Two upright steel plates, 1.5 mm thick and 65 mm apart inside, form a tunnel for the drive chains of a small vehicle. I need a cross piece that holds them at that distance and takes one M6 screw for the removable chain guard on top. Four go into each vehicle, so 600 a year.

The guard is 1 mm sheet, and its underside is the datum. The chains' upper run passes 11.4 below it. Two of the cross pieces stand with their centres 60 apart along the tunnel, and a 34 mm chain roller has to be lowered between them at assembly. The guard comes off for chain service, so the thread must last.

A block of S355 plate, 65 × 20 × 8, welded at both ends between the tunnel's walls. It is laser cut, so its length sets the spacing without machining.

The thickness is a balance. 8 mm gives the M6 thread eight turns, enough for repeated service, and leaves 3.4 mm above the chain. An M6 × 10 screw through the guard comes out 1 mm below the block and still clears the chain by 2.4.

The width of 20 follows from the roller: with centres 60 apart, 40 mm stays open for its 34. The tapped hole lies in the middle, where the guard's screw line runs.

The model, in FreeCAD:

```python
"""Spine tie. z = 0 is its underside; the guard's underside, the datum, lies on its top at z = 8."""

import FreeCAD as App
import Part
from FreeCAD import Vector

SPINE_X = 32.5
TIE_W = 20
TIE_T = 8

SPINE_TIE_HOLES = [(0, 0, 6)]
thick = TIE_T
holes = SPINE_TIE_HOLES

piece = Part.makeBox(2 * SPINE_X, TIE_W, thick, Vector(-SPINE_X, -TIE_W / 2, 0))
for x, y, d in holes:
    piece = piece.cut(Part.makeCylinder(d / 2, thick + 2, Vector(x, y, -1)))

result = piece
Part.show(result)
```
